This is the outlet half of a two-fan module, and it also holds the plug. Datum: module centre, outlet face z = 0, body x = -67 to 68, y = ±33.

- Shell: eight hooks 6 mm wide at x = -47.5, -16.5, 14.5, 45.5, y = ±32, with 0.7 mm barbs whose tops lie at z = 4.5. Its end lip has its inner face at x = -65.5 above z = 43.5. Its back wall ends in a 0.9 mm skirt, y = 31.1 to 32, which reaches down to z = 1.2. Its latch ends in a bow at the +x end, which swings 9.5° toward +y; the bow's shoulder, with its lower edge at z = 13.8, must then meet a stop at x = 65, y = -17.
- Fans: outlet faces at z = 5, centres x = ±31. Rubber mounts, bore 2.8, end at z = 3.2 on 50 mm squares.
- Plug: 6.8 x 20.6 mm at y = -22.2, z = 24, slid 4 mm toward -z onto a wall up to 2.9 mm thick. It must float 0.5 mm each way and is pulled outward with 40 N.
- Torsion spring: 1.4 mm wire, coil bore 8.4 round the mount at (-56, -25), 30 mm tail toward +x, arm leaving the -x end at z = 3.4.
- Four 1.1 mm leads cross under the fan at x = -31.

V-0, one slide preferred, no 12 mm finger through the outlet. Yearly need: 100,000.

The plug's wall, the outlet grilles and the spring's seat are moulded together in PC-ABS V0, so the plug and the fans share one datum. The snap windows open toward the outlet face and need no slide. One slide forms the plug cut-out and the spring's slot.

The slot cuts through more than half of the plug wall's foot. The wall's top therefore carries a tongue that stands 0.1 mm behind the shell's lip and passes the pull on. The cut-out leaves 0.5 mm beside the plug and below it, and 4 mm more above for sliding it in.

A 7.7 mm arbor surrounds the corner boss and takes the spring's coil. A lug backs the tail's end.

Each grille has a 20 mm disc, two rings and eight straight spokes 1.5 mm wide, with gaps under 7 mm. Four forks, 2.1 mm between prongs, pinch the leads two abreast, first along a spoke and then below the fan's own lead strut, to keep them out of the open air path.

CAD program (build123d, mm):

```python
"""Cover."""

import math
from functools import cache
from build123d import *

LENGTH, WIDTH, HEIGHT, CORNER, EDGE = 135, 66, 48, 1, 0.5
X0 = -67
X1, SIDE = X0 + LENGTH, WIDTH / 2
WALL, FACE, DRAFT, GAP = 1.9, 2, 0.5, 0.1
RIM_Z = 6.5
RIM_T = 1.5
LEDGE_Z = 1
LIP_Z = 43.5
FANS = (-31, 31)
WINDOW_R, WINDOW_W, RING_R, GRILLE_DRAFT, RIB_ROUND = 31.6, 57, 24.2, 2, 0.4
OUTLET_DISC_R, OUTLET_RING_R, OUTLET_RIB, OUTLET_SPOKES = 10, 16.7, 1.5, 8
GATE_D, GATE_DIMPLE_D, DIMPLE_DEPTH = 1.6, 5, 0.5
CROSS, CROSS_FLOOR, CROSS_DEPTH, CORE_HOLE_D = (6, 1.6), (4, 1.3), 2.3, 1.8
DISH_D = 6.6
OUTLET_DISH = 1.4
BOSS_R, BOSS_Z, PEG_D, PEG_H, PEG_TIP_D, PEG_TIP_H = 3.5, 3.2, 2.8, 0.4, 1.8, 4.4
HOOKS = [-47.5 + 31 * i for i in range(4)]
HOOK_W, HOOK_T, BARB, CATCH_Z, RELIEF_Z = 6, 0.9, 0.7, 4.5, 8.3
OVERTRAVEL, HOOK_ROOM, LEAD_IN = 0.2, 1.3, (0.4, 0.8)
SKIRT_X, RAIL_Y, RAIL_Z, RAIL_T = (-58, 65), 30.9, 4.4, 1.1  # a rail on the cover backs the shell's thin skirt on both sides of every back hook
LOOP_W = 11.4
LOOP_ANGLE = 86
EYE_W = 8.4
EYE_Y = 30.7
LATCH_X = 30
LATCH_Z = 26.5
LATCH_R = 9.2
ARM_W = 3.5
LATCH_SWING = 9.5
ARM_T = 2.6
SHOULDER_Y, STOP_X, STOP_T, STOP_W, STOP_LAP = -22.8, 65.2, 1.4, 6, 1.8  # a rib on the cover and one in the shell stop the bow of the shell's latch
POST_Y, POST_X, RETURN_X, STEP_X, STEP_Z = -5.8, -64, -56.8, -61.7, 45.5
TABS, TAB_W = (-10, -27), 4
LIP_T = 1.1  # the wall's tongue stands behind the shell's lip and takes the pull of unplugging
PLUG_Y = -22.2
PLUG_Z = HEIGHT / 2
FLOAT = 0.5
PLUG_W = 6.8
PLUG_H = 20.6
WING_W = 15
WING_T = 3.2
KEY_POST = (2, 4)
EAR_SPAN, EAR_H, EAR_PITCH, PLUG_DROP = 11.2, 2.5, 15, 4  # four ears pass notches in the wall and slide down behind it
LOCK_H = 1.5
WIRE_D, SLOT_Y = 1.4, (-22.9, 8.5)  # the slot's end is the spring's stop
COIL_R, COIL_ANGLE, COIL_PITCH, TAIL_L, TAIL_ANGLE, LUG = 4.9, 417, 1.5, 30, 3, (4, 1.5, 3.2)
ARBOR_D, ARBOR_BORE, ARBOR_Z = 7.7, 5.8, 3.8
FAN_W = 60
HOLE_PITCH = 50
LEAD_ANGLE = 210
LEAD_D = 1.1
SPOKE_ANGLE, FORK = 315, (1.2, 2.4)  # the far fan's leads cross the near fan behind a spoke, its seat and its strut
UP = (Align.CENTER, Align.CENTER, Align.MIN)
SLOPE = math.tan(math.radians(DRAFT))
INSIDE = SIDE - WALL
CEILING = HEIGHT - FACE
HOOK_Y, BACKING_Y = INSIDE + HOOK_T, INSIDE - BARB / 2
LATCH_ROOT, LATCH_H = (LATCH_X + CORNER, ARM_T / 2 - SIDE), LATCH_R + ARM_W
PEGS = [(x + i * HOLE_PITCH / 2, j * HOLE_PITCH / 2) for x in FANS for i in (-1, 1) for j in (-1, 1)]
SPRING_PEG = PEGS[0]
COIL_AT = Vector(SPRING_PEG) + Vector(1, 1).normalized() * (COIL_R - WIRE_D / 2 - ARBOR_D / 2)  # it bears on its arbor
TAIL_Z = LEDGE_Z + WIRE_D / 2
WIRE_Z = TAIL_Z + COIL_PITCH * COIL_ANGLE / 360
FORKS = [(RING_R, SPOKE_ANGLE), (OUTLET_RING_R, SPOKE_ANGLE), (OUTLET_RING_R, LEAD_ANGLE), (RING_R, LEAD_ANGLE)]


def span(x0, x1, y0, y1):
    """A rectangle between its limits, in the open sketch."""
    return Polygon((x0, y0), (x1, y0), (x1, y1), (x0, y1), align=None)


def turned(points, rounds=()):
    """A solid about Z from (radius, height) points; rounds: (point's index, radius)."""
    with BuildPart() as part:
        with BuildSketch(Plane.XZ) as profile:
            Polygon(*points, align=None)
            for i, radius in rounds:
                fillet(profile.vertices().sort_by_distance(points[i])[0], radius)
        revolve(axis=Axis.Z)
    return part.part


def ring(bore, outside, z0, z1):
    return turned([(bore / 2, z0), (outside / 2, z0), (outside / 2, z1), (bore / 2, z1)])


def envelope(top):
    """The carrier's drafted block, from the floor up."""
    with BuildPart() as part:
        with BuildSketch(), Locations(((X0 + X1) / 2, 0)):
            RectangleRounded(LENGTH, WIDTH, CORNER)
        extrude(amount=top, taper=DRAFT)
    return part.part


def grille(disc_r, rings, rib, spoke, count):
    """The air openings over one fan, rounded at the outer face (z = 0) and drafted from it."""
    with BuildPart() as plate:
        Cylinder(WINDOW_R + 1, FACE + GAP, align=UP)
        with BuildSketch() as openings:
            Circle(WINDOW_R)
            Rectangle(WINDOW_W, WINDOW_W, mode=Mode.INTERSECT)
            for r in rings:
                Circle(r + rib / 2, mode=Mode.SUBTRACT)
                Circle(r - rib / 2)
            Circle(disc_r, mode=Mode.SUBTRACT)
            with PolarLocations(0, count):
                add(spoke, mode=Mode.SUBTRACT)
            fillet(openings.vertices(), EDGE)  # round corners for the mould
        extrude(amount=FACE + 2 * GAP, taper=GRILLE_DRAFT, mode=Mode.SUBTRACT)
        fillet([edge for wire in plate.faces().sort_by(Axis.Z)[0].inner_wires() for edge in wire.edges()], RIB_ROUND)
    return Part(Solid.make_cylinder(WINDOW_R + 0.8, FACE + GAP).cut(plate.part).solids())


def peg():
    """Boss and peg for a rubber mount, which grips the root alone; the outer face is z = 0."""
    r, tip, z, top = PEG_D / 2, PEG_TIP_D / 2, BOSS_Z + PEG_H, BOSS_Z + PEG_TIP_H
    return turned([(0, FACE), (BOSS_R, FACE), (BOSS_R - GAP, BOSS_Z), (r, BOSS_Z), (r, z), (tip + GAP, z + EDGE), (tip, top - EDGE), (EDGE, top), (0, top)])


def cross(dish):
    """The cored back of a peg, in a shallow dish."""
    with BuildPart() as part:
        for angle in (0, 90):
            for z, size in ((0, CROSS), (CROSS_DEPTH, CROSS_FLOOR)):
                with BuildSketch(Plane.XY.offset(z)):
                    Rectangle(*size, rotation=angle)
            loft()
        Cone(DISH_D / 2, 0, dish, align=UP)
    return part.part


def gate_dimple():
    r = GATE_D / 2
    return turned([(r, 0), (GATE_DIMPLE_D / 2, 0), (2 * r, DIMPLE_DEPTH), (r, DIMPLE_DEPTH)])


def tabs(play, top, reach=0):
    """The plug wall's two tabs, or with play their notches in the shell."""
    z = LIP_Z - OVERTRAVEL
    with BuildPart() as part:
        with BuildSketch(Plane.XY.offset(z)):
            for y in TABS:
                span(X0 + z * SLOPE - reach, POST_X - z * SLOPE + 2 * play, y - TAB_W / 2 - play, y + TAB_W / 2 + play)
        extrude(amount=top - z, taper=DRAFT)
    return part.part


def eyes():
    """The snap windows, open to the outlet face."""
    with BuildPart() as part:
        for z, w, y in ((0, EYE_W, EYE_Y), (CATCH_Z, HOOK_W + 1, EYE_Y + 2 * GAP)):
            with BuildSketch(Plane.XY.offset(z)):
                span(-w / 2, w / 2, y, SIDE + 1)
        loft()
    return [Pos(x, 0) * Rot(0, 0, angle) * part.part for x in HOOKS for angle in (0, 180)]


def rail():
    """The cover's rail, rounded at its root and open behind each hook; its chamfer leads the shell's skirt in."""
    y, (depth, height) = RAIL_Y - RAIL_T, LEAD_IN
    with BuildPart() as part:
        with BuildSketch(Plane.YZ.offset(SKIRT_X[0])):
            Polygon((y, LEDGE_Z), (RAIL_Y, LEDGE_Z), (RAIL_Y, RAIL_Z - height), (RAIL_Y - depth, RAIL_Z), (y, RAIL_Z), align=None)
            span(y - EDGE, y, FACE, FACE + EDGE)
            span(RAIL_Y, RAIL_Y + EDGE, LEDGE_Z, LEDGE_Z + EDGE)
            with Locations((y - EDGE, FACE + EDGE), (RAIL_Y + EDGE, LEDGE_Z + EDGE)):
                Circle(EDGE, mode=Mode.SUBTRACT)
        extrude(amount=SKIRT_X[1] - SKIRT_X[0])
        with Locations([(x, y) for x in HOOKS]):
            Box(EYE_W, 2 * WALL, RAIL_Z, align=UP, mode=Mode.SUBTRACT)
    return part.part


def ports():
    """The plug's panel cut-out, the window for its key post, and the spring's slot."""
    with BuildPart() as part:
        with BuildSketch(Plane.YZ.offset(X0)):
            with Locations((PLUG_Y, PLUG_Z + PLUG_DROP / 2)):
                RectangleRounded(PLUG_W + 2 * FLOAT, PLUG_H + PLUG_DROP + 2 * FLOAT, EDGE)
            with Locations((PLUG_Y, PLUG_Z + PLUG_DROP)), GridLocations(0, EAR_PITCH, 1, 2):
                RectangleRounded(EAR_SPAN + FLOAT, EAR_H + FLOAT, EDGE)
            with Locations((PLUG_Y + (WING_W - KEY_POST[0]) / 2, PLUG_Z + PLUG_H / 2 + WING_T + KEY_POST[1] - LOCK_H / 2)):
                Rectangle(KEY_POST[0] + 2 * FLOAT, LOCK_H + 2 * FLOAT)
            span(*SLOT_Y, WIRE_Z - WIRE_D / 2 - 2 * GAP, WIRE_Z + WIRE_D / 2 + 2 * GAP)
        extrude(amount=POST_X - X0, taper=DRAFT)
    return part.part


def spring_bed():
    """The hollow in the cover's floor for the spring's first turn and tail."""
    r = COIL_R + WIRE_D
    with BuildPart() as part:
        with BuildSketch(Plane.XY.offset(LEDGE_Z)):
            with Locations(COIL_AT):
                Circle(r)
            span(COIL_AT.X - 1, COIL_AT.X + TAIL_L + EDGE, -INSIDE, COIL_AT.Y - COIL_R + 2 * WIRE_D)
            with Locations(SPRING_PEG):
                Circle(ARBOR_D / 2, mode=Mode.SUBTRACT)
        extrude(amount=FACE - LEDGE_Z)
    return part.part


def latch_stop(root, way):
    """A rib from the height root to the bow's nearer shoulder: way is 1 for the cover's, -1 for the shell's."""
    z, swing = LATCH_Z - way * (LATCH_H - STOP_LAP), math.radians(LATCH_SWING)
    y = LATCH_ROOT[1] + (STOP_X - LATCH_ROOT[0]) * math.tan(swing) + (SHOULDER_Y - LATCH_ROOT[1]) / math.cos(swing)
    with BuildPart() as part:
        with BuildSketch(Plane.XY.offset(z)):
            span(STOP_X - STOP_T, STOP_X, y, y + STOP_W)
        extrude(amount=root - z, taper=-DRAFT)
    return part.part


@cache
def make_cover():
    with BuildSketch() as spoke:
        span(0, WINDOW_R + 1, -OUTLET_RIB / 2, OUTLET_RIB / 2)
    with BuildPart() as wall:  # the plug wall, returned round the front corner
        with BuildSketch():
            with Locations(((X0 + X1) / 2, 0)):
                RectangleRounded(LENGTH, WIDTH, CORNER)
            Polygon((X0, -SIDE), (RETURN_X, -SIDE), (RETURN_X, -INSIDE), (POST_X, -INSIDE), (POST_X, POST_Y), (X0, POST_Y),
                    align=None, mode=Mode.INTERSECT)
        extrude(amount=STEP_Z - OVERTRAVEL, taper=DRAFT)
        z = LIP_Z - OVERTRAVEL
        with BuildSketch(Plane.XZ):
            span(X0, STEP_X + GAP, z, HEIGHT)
        extrude(amount=SIDE, mode=Mode.SUBTRACT)
        split(bisect_by=Plane.XY.offset(FACE))
        add(tabs(0, HEIGHT - EDGE))
        with BuildSketch(Plane.XZ.offset(1 - POST_Y)):  # tongue
            x, top, (depth, height) = X0 + LIP_T + z * SLOPE + GAP, CEILING - OVERTRAVEL - GAP, LEAD_IN
            Polygon((x, z), (POST_X - z * SLOPE, z), (POST_X - top * SLOPE, top), (x + depth, top), (x, top - height), align=None)
        extrude(amount=FAN_W / 2 + POST_Y - 1)
    with BuildPart() as part:
        add(envelope(RIM_Z))
        fillet(part.edges().group_by(Axis.Z)[0], EDGE)
        for z, taper in ((FACE, DRAFT), (RIM_Z - EDGE, 30)):  # the rim's chamfer leads the hooks in
            with BuildSketch(Plane.XY.offset(z)):
                span(X0 + RIM_T, X1 - RIM_T, -HOOK_Y, HOOK_Y)
            extrude(amount=RIM_Z - z, taper=-taper, mode=Mode.SUBTRACT)
        fillet(part.edges().filter_by(Axis.Y).filter_by_position(Axis.Z, FACE - GAP, FACE + GAP), EDGE)  # the end rims' roots
        with BuildSketch(Plane.XZ.offset(BACKING_Y)):  # the front rim stays only as four loops
            span(RETURN_X, X1, LEDGE_Z, RELIEF_Z)
            with Locations([(x, 0) for x in HOOKS]):
                Trapezoid(LOOP_W, RELIEF_Z, LOOP_ANGLE, align=(Align.CENTER, Align.MIN), mode=Mode.SUBTRACT)
        extrude(amount=2 * WALL, mode=Mode.SUBTRACT)
        with BuildSketch(Plane.XY.offset(LEDGE_Z)):  # a groove for the shell's skirt, and room behind each hook
            span(SKIRT_X[0] - EDGE, SKIRT_X[1] + EDGE, RAIL_Y, HOOK_Y)
            with Locations([Pos(x, 0) * Rot(0, 0, angle) for x in HOOKS for angle in (0, 180)]):
                span(-EYE_W / 2, EYE_W / 2, INSIDE - HOOK_ROOM, HOOK_Y)
        extrude(amount=FACE - LEDGE_Z, mode=Mode.SUBTRACT)
        add([*eyes(), spring_bed()], mode=Mode.SUBTRACT)
        add([wall.part, latch_stop(FACE, 1), rail()])
        add(ports(), mode=Mode.SUBTRACT)

        # Outlet face; the boss inside the spring's coil is cored by a plain hole
        with Locations(PEGS):
            add(peg())
        with Locations(PEGS[1:]):
            add(cross(OUTLET_DISH), mode=Mode.SUBTRACT)
        with Locations(SPRING_PEG):
            Cone(CORE_HOLE_D / 2, CORE_HOLE_D / 2 - GAP, CROSS_DEPTH, align=UP, mode=Mode.SUBTRACT)
        with Locations([(x, 0) for x in FANS]):
            add([grille(OUTLET_DISC_R, [RING_R, OUTLET_RING_R], OUTLET_RIB, spoke.sketch, OUTLET_SPOKES), gate_dimple()], mode=Mode.SUBTRACT)

        # Arbor and lug for the spring, and forks for the far fan's leads
        add(Pos(SPRING_PEG) * ring(ARBOR_BORE, ARBOR_D, FACE, ARBOR_Z))
        with Locations(Pos(COIL_AT) * Rot(0, 0, TAIL_ANGLE) * Pos(TAIL_L - LUG[0] / 2, -COIL_R - WIRE_D / 2, LEDGE_Z)):
            Box(*LUG, align=(Align.CENTER, Align.MAX, Align.MIN))
        with Locations([Pos(FANS[0], 0, FACE) * Rot(0, 0, angle) * Pos(r - GAP, 0) for r, angle in FORKS]):
            w, h = FORK
            with GridLocations(0, 2 * LEAD_D + w - GAP, 1, 2):
                Box(w, w, h, align=UP)
    return part.part


result = make_cover()
```
